The hood over our lifter's batteries stops short of the chassis at the back, so that air can get in. We want a screen behind that gap: air should pass, but nobody should see or poke straight through to the batteries.

The datum is the middle one of three M4 screws, at the top of the bumper flange on which the screen stands. The others are 120 mm to each side. The flange reaches from 11 mm behind the screws to 13 mm ahead, and 150 mm each side.

The hood's rear wall has its inner face 9.5 mm behind the screws and its lower edge 24 mm up. At 162 mm each side it turns forward and outward, at 49 degrees to the machine's length; over the next 115 mm its edge falls to the flange's level. The battery tray starts 19.5 mm ahead of the screws and is 302 mm wide. There is no load but a stray hand. 200 a year.

The screen has to overlap the hood's edge in height and still leave a way for air. I make it 38 mm high, 14 mm above the edge of the hood's rear wall. Its upright face stands 9 mm ahead of the screws, which leaves about 17 mm of air space to the hood and 10.5 mm to the battery tray. Air comes in under the hood, rises and passes over the top.

It is 1.5 mm 5052 sheet, cut by laser, bent three times and powder coated. Nothing loads it, so thicker sheet would only add weight.

A flange turns back over the screws and lies on the bumper's flange, with three 4.5 mm holes. Beyond 158 mm each side, an 85 mm wing follows the hood's corner at the same 49 degrees, so the air space stays nearly even. The wings hang on the upright face alone, and need no screws of their own.

The model, in build123d:

```python
"""Skirt.

x runs forward, y to the left, z up from the floor. The brief's datum, the middle screw at the top of the bumper's flange, is at (-65, 0, 107).
"""

import math
from typing import NamedTuple
from build123d import *

UP = (0, 0, 1)
BACK = (-1, 0, 0)
SIDES = (1, -1)  # left, right
CLEARANCE = {3: 3.4, 4: 4.5, 5: 5.5, 6: 6.6, 8: 9}
SKIN_T = 1.5  # all thin aluminium sheet, bent at a radius of one thickness


def level(points, z):
    return [(x, y, z) for x, y in points]


def polar(radius, angles):
    return [(radius * math.cos(math.radians(a)), radius * math.sin(math.radians(a))) for a in angles]


TAIL = -76
RAIL_TOP = 105
CORNER_ANGLE = 49  # of the cut-off rear corners
BUMPER_T = 2
BUMPER_FLANGE_HALF = 150
BUMPER_BOLTS = [(-65, y) for y in (-120, 0, 120)]
SKIRT_X, SKIRT_HALF, SKIRT_WING, SKIRT_TOP = -56, 158, 85, 145


class Drilling(NamedTuple):
    at: tuple
    along: tuple
    d: float
    depth: float
    thread: int = 0
    thread_depth: float = 0
    countersink: float = 0
    point: float = 0


def drilled(points, along, d, depth, point=0):
    """A blind hole ends in its drill's point, of so many degrees."""
    return [Drilling(p, along, d, depth, point=point) for p in points]


def drill(holes):
    """Takes the holes out of the part that is being built."""
    tools = []
    for hole in holes:
        mouth = Plane(hole.at, z_dir=hole.along)
        if hole.depth > hole.thread_depth:
            tools.append(Solid.make_cylinder(hole.d / 2, hole.depth, mouth))
        if hole.thread:
            tools.append(Solid.make_cylinder(hole.thread / 2, hole.thread_depth, mouth))
        if hole.point:
            tools.append(Solid.make_cone(hole.d / 2, 0, hole.d / 2 / math.tan(math.radians(hole.point / 2)), mouth.offset(hole.depth)))
        if hole.countersink:
            tools.append(Solid.make_cone(hole.countersink / 2, hole.d / 2, (hole.countersink - hole.d) / 2, mouth))
    add(tools, mode=Mode.SUBTRACT)


def set_back(facet, point, inward):
    """The part of a facet that lies inward of a line through point."""
    kept = []
    for a, b in zip(facet, facet[1:] + facet[:1]):
        da, db = (a - point).dot(inward), (b - point).dot(inward)
        if da > -1e-6:
            kept.append(a)
        if da * db < 0 and min(abs(da), abs(db)) > 1e-6:
            kept.append(a + (b - a) * (da / (da - db)))
    return kept


def folded(facets, thickness, radius, toward):
    """Bent sheet from its flat facets, drawn to sharp corners on one of its two surfaces.

    The metal lies toward that side of the first facet. Each further facet starts with the edge on which it hangs.
    """
    facets = [[Vector(p) for p in facet] for facet in facets]
    middles = [sum(facet, Vector()) / len(facet) for facet in facets]
    first = Face(Wire.make_polygon(facets[0])).normal_at()
    normals, bends = [first if first.dot(Vector(toward)) > 0 else -first], []
    for child, (a, b) in enumerate([facet[:2] for facet in facets[1:]], 1):
        parent = next(k for k in range(child) if [abs((p - middles[k]).dot(normals[k])) < 1e-4 for p in (a, b, middles[child])] == [True, True, False])
        edge = (b - a).normalized()
        inward = [(middles[k] - a - edge * (middles[k] - a).dot(edge)).normalized() for k in (parent, child)]
        angle, axis = (-inward[0]).get_angle(inward[1]), inward[1].cross(inward[0]).normalized()
        normals.append(normals[parent].rotate(Axis((0, 0, 0), axis), angle))
        reach = radius + thickness if inward[1].dot(normals[parent]) > 0 else -radius
        starts = [a + way * abs(reach) * math.tan(math.radians(angle / 2)) for way in inward]
        for k, start, way in zip((parent, child), starts, inward):
            facets[k] = set_back(facets[k], start, way)
        bends.append((parent, child, starts, inward, Axis(starts[0] + normals[parent] * reach, axis), angle))
    solids = [Solid.extrude(Face(Wire.make_polygon(facet)), normal * thickness) for facet, normal in zip(facets, normals)]
    for parent, child, starts, inward, axis, angle in bends:
        spans = [[(p - start).dot(axis.direction) for p in facets[k] if abs((p - start).dot(way)) < 1e-4] for k, start, way in zip((parent, child), starts, inward)]
        a, b = (starts[0] + axis.direction * s for s in (max(map(min, spans)), min(map(max, spans))))
        across = normals[parent] * thickness
        solids.append(Solid.revolve(Face(Wire.make_polygon([a, b, b + across, a + across])), angle, axis))
    return solids[0].fuse(*solids[1:], tol=1e-5).clean()


def wall(a, b, low, high):
    """An upright facet from a to b in plan."""
    return [(*a, low), (*a, high), (*b, high), (*b, low)]


def across(a, b, half):
    """A facet across the product from a to b, each (x, z)."""
    return [(a[0], -half, a[1]), (a[0], half, a[1]), (b[0], half, b[1]), (b[0], -half, b[1])]


low = RAIL_TOP + BUMPER_T
run, rise = polar(SKIRT_WING, [CORNER_ANGLE])[0]
wings = [wall((SKIRT_X, s * SKIRT_HALF), (SKIRT_X + run, s * (SKIRT_HALF + rise)), low, SKIRT_TOP) for s in SIDES]
facets = [across((SKIRT_X, low), (SKIRT_X, SKIRT_TOP), SKIRT_HALF), across((SKIRT_X, low), (TAIL + BUMPER_T, low), BUMPER_FLANGE_HALF), *wings]
with BuildPart() as skirt:
    add(folded(facets, SKIN_T, SKIN_T, BACK))
    drill(drilled(level(BUMPER_BOLTS, low), UP, CLEARANCE[4], SKIN_T))

result = skirt.part
```
